In each pole of a 100 A fused switch, current passes from a swinging knife blade to the top of a cartridge fuse. Design the part that hinges the one and grips the other.

Datum: the blade's pivot axis.
- The moulded floor is 27 mm behind it, in a channel 37.5 mm wide. An M6 screw with a 14 mm washer goes in from the front, 19 mm below the axis.
- The knife blade is 3.2 mm thick, with a hub 18 mm across. It turns through 39° on a 6 mm shoulder screw, whose disc springs squeeze the joint.
- The fuse's blade is 3.18 mm thick, 19.05 deep front to back and centred level with the axis. It spans 24.2 to 49.6 mm below the axis and is pulled out forward.

A separate steel spring will squeeze the fuse's grip. If one pole sticks, the drive may pull 320 N forward at the pivot. Three per unit, 18,000 a year.

One piece saves a bolted joint, and its heat, in every pole. It is a channel of 2 mm hard copper with two pairs of legs, each 20 mm wide. One pair holds the knife blade at the pivot; the other grips the fuse, centred 38 mm below. The fuse's legs flare at the front to guide its blade in. The pivot's legs need no flare and carry 6.1 mm holes for the shoulder screw.

Between the pairs the channel's sides stay, about 10 mm high. A flat strip 26 mm wide would see 320 x 12 / 17.3 = 222 MPa at the washer's edge, near what hard copper stands; the sides stiffen it there. They stop low enough to leave a 15.4 mm opening, through which the 14 mm washer passes.

The legs lean in from a 26 mm foot, which leaves room in the moulding for the steel spring. They are preset closer than the blades, so they grip from the start. The clip is blanked, formed on a multi-slide and silver plated.

The part in build123d (millimetres):

```python
"""Hinge clip. Blade hinge and upper fuse clip in one channel, whose sides carry the blade's pull to the bolt.

The origin lies on the moulded floor, 27 straight behind the pivot axis; z points forward and y up."""

from build123d import *

GRIP = 0.04  # sprung parts are drawn this far into what they grip; free, they reach 0.2 or more further
DECK = -27
CLIP_T = 2
CLIP_L = 20
FUSE_CLIP_V = -38
HINGE_BOLT_V = FUSE_CLIP_V / 2
PIVOT_HOLE = 6.1
FUSE_BLADE = (3.18, 25.4, 19.05)


def bent(points, t, r):
    """Section of a strip whose middle runs through the points, bent to the inner radius r."""
    with BuildSketch() as section:
        with BuildLine():
            FilletPolyline(*points, radius=r + t / 2)
        trace(line_width=t)
    return section.sketch


def both_sides(points):
    return [(-x, y) for x, y in reversed(points)] + list(points)


LAND = (FUSE_BLADE[0] - GRIP + CLIP_T) / 2  # the legs stand a little closer than the blades that they grip
CLIP_LEG = [(14.5, CLIP_T / 2), (LAND, 19.2), (LAND, 35.2), (LAND + 3, 40.4)]  # heel, land, flare

heel, land = map(Vector, CLIP_LEG[:2])
with BuildPart() as clip:
    extrude(Plane.XZ * bent(both_sides(CLIP_LEG[:3]), CLIP_T, CLIP_T), CLIP_L / 2, both=True)
    extrude(Plane.XZ.offset(-FUSE_CLIP_V) * bent(both_sides(CLIP_LEG), CLIP_T, CLIP_T), CLIP_L / 2, both=True)
    extrude(Plane.XZ * bent(both_sides([CLIP_LEG[0], tuple((heel + land) / 2)[:2]]), CLIP_T, CLIP_T), -FUSE_CLIP_V, dir=(0, -1, 0))
    with Locations((0, HINGE_BOLT_V)):
        Hole(6.6 / 2)
    with Locations(Plane.YZ), Locations((0, -DECK)):
        Hole(PIVOT_HOLE / 2)

result = clip.part
```
